On each side of a push-along spider, one link takes the wheel's motion to the jaw and carries the legs on the way.

Distances run from the front joint, along the link:
- 0 mm: a block's 6.45 mm snap peg, from the inner side. A key on the block, 9 mm long across the link, 1.9 mm wide and 1.5 mm high, sits at 6 mm and must be held against turning.
- 24 and 36 mm: soft leg plugs, from the outer side.
- 48 mm: a 6.2 mm running pin to the wheel.
- All holes follow the kit: 12 mm grid, 6 mm thick, bore 6.4 mm, recess 7.8 mm wide and 2 mm deep at each face.
- The wheel turns 0.2 mm from the inner face.
- A jammed jaw pulls with 20 N along the link, 18 mm inboard of its middle plane.

The link should fit on either side of the toy and either way round. 200,000 a year.

Joints at 0, 24, 36 and 48 mm on a 12 mm grid give a straight bar with five holes; the one at 12 mm stays free. The ends are round, 5.85 mm from the holes.

Both faces are cored 2.2 mm deep, which leaves a 1.2 mm rim, a 9.7 mm ring round each hole and a 1.6 mm web. The coring also holds the key. Between two rings there are 12 - 9.7 = 2.3 mm for its 1.9 mm width, and between the rims 9.3 mm for its 9 mm length. Every gap between rings is the same, so the bar fits either way round and on either side.

The jammed jaw bends the bar more than it stretches it: 20 × 18 = 360 N mm. Between the holes, rims and web have a section modulus of about 15 mm³, so the stress is some 24 MPa. ABS takes that.

A two-plate injection mould makes it, with no slides.

The part in CadQuery (millimetres):

```python
"""Beam. The origin is at the middle hole, 24 mm from the front joint, and halfway through the thickness."""

import math
import cadquery as cq

PITCH = 12
THICK = 6
BORE_D = 6.4
RECESS_D = 7.8
RECESS_DEPTH = 2
LEDGE_D = 7.7  # at the recess's floor
LEAD_IN = 0.2
EDGE = 5.85  # from a hole to the outline, so that neighbours on the grid clear each other
DRAFT = 0.5
RIM = 1.2
WEB = 1.6
RING_D = 9.7
EDGE_R = 0.4
POCKET_R = 0.4
FLOOR_R = 0.25
RING_R = 0.2
POCKET_DRAFT = 2
BEAM_LENGTH = 4 * PITCH


def grid(columns, rows):
    return [((i - (columns - 1) / 2) * PITCH, (j - (rows - 1) / 2) * PITCH) for i in range(columns) for j in range(rows)]


BEAM_HOLES = grid(5, 1)


def pocket_outline(z, inset):
    """What is left of a face between two rings, with its tips rounded, drawn in by the inset."""
    side = EDGE - RIM - inset
    ring_r = RING_D / 2 + inset
    tip_r = POCKET_R - inset

    # The tips' centres touch neither the rim nor the ring by POCKET_R
    tip_y = EDGE - RIM - POCKET_R
    angle = math.asin(tip_y / (RING_D / 2 + POCKET_R))
    tip_x = PITCH / 2 - (RING_D / 2 + POCKET_R) * math.cos(angle)
    middle = (math.pi / 2 - angle) / 2

    mid_x, mid_y = tip_x + tip_r * math.cos(middle), tip_y + tip_r * math.sin(middle)
    end_x, end_y = PITCH / 2 - ring_r * math.cos(angle), ring_r * math.sin(angle)
    waist = PITCH / 2 - ring_r
    return (
        cq.Workplane("XY", origin=(0, 0, z))
        .moveTo(-tip_x, side)
        .lineTo(tip_x, side)
        .threePointArc((mid_x, mid_y), (end_x, end_y))
        .threePointArc((waist, 0), (end_x, -end_y))
        .threePointArc((mid_x, -mid_y), (tip_x, -side))
        .lineTo(-tip_x, -side)
        .threePointArc((-mid_x, -mid_y), (-end_x, -end_y))
        .threePointArc((-waist, 0), (-end_x, end_y))
        .threePointArc((-mid_x, mid_y), (-tip_x, side))
        .close()
        .val()
    )


def pocket():
    """The core of a pocket, narrowing toward its floor."""
    depth = (THICK - WEB) / 2
    floor = pocket_outline(WEB / 2, depth * math.tan(math.radians(POCKET_DRAFT)))
    mouth = pocket_outline(THICK / 2, 0)
    core = cq.Workplane(obj=cq.Solid.makeLoft([floor, mouth], True))
    return core.faces("<Z").edges().fillet(FLOOR_R)


def pin_hole(depth, ledge_d=LEDGE_D):
    """The kit's hole from a face at z = 0 downward: a recess for lips and collars, then the bore."""
    return (
        cq.Workplane("XZ")
        .polyline([
            (0, 0),
            (0, -depth),
            (BORE_D / 2, -depth),
            (BORE_D / 2, -RECESS_DEPTH),
            (ledge_d / 2, -RECESS_DEPTH),
            (RECESS_D / 2, -LEAD_IN),
            (RECESS_D / 2 + LEAD_IN, 0),
        ])
        .close()
        .revolve(360, (0, 0, 0), (0, 1, 0))
    )


# The upper half gets pockets and pin holes, and is mirrored
piece = (
    cq.Workplane("XY")
    .slot2D(BEAM_LENGTH + 2 * EDGE, 2 * EDGE)
    .extrude(THICK / 2, taper=DRAFT)
    .faces(">Z")
    .edges()
    .fillet(EDGE_R)
)

core = pocket()
for x, y in grid(4, 1):
    piece = piece.cut(core.translate((x, y, 0)))

rings = [edge for wire in piece.faces(">Z").val().innerWires() for edge in wire.Edges()]
piece = piece.newObject(rings).fillet(RING_R)

hole = pin_hole(THICK / 2)
for x, y in BEAM_HOLES:
    piece = piece.cut(hole.translate((x, y, THICK / 2)))

result = piece.union(piece.mirror("XY"))
```
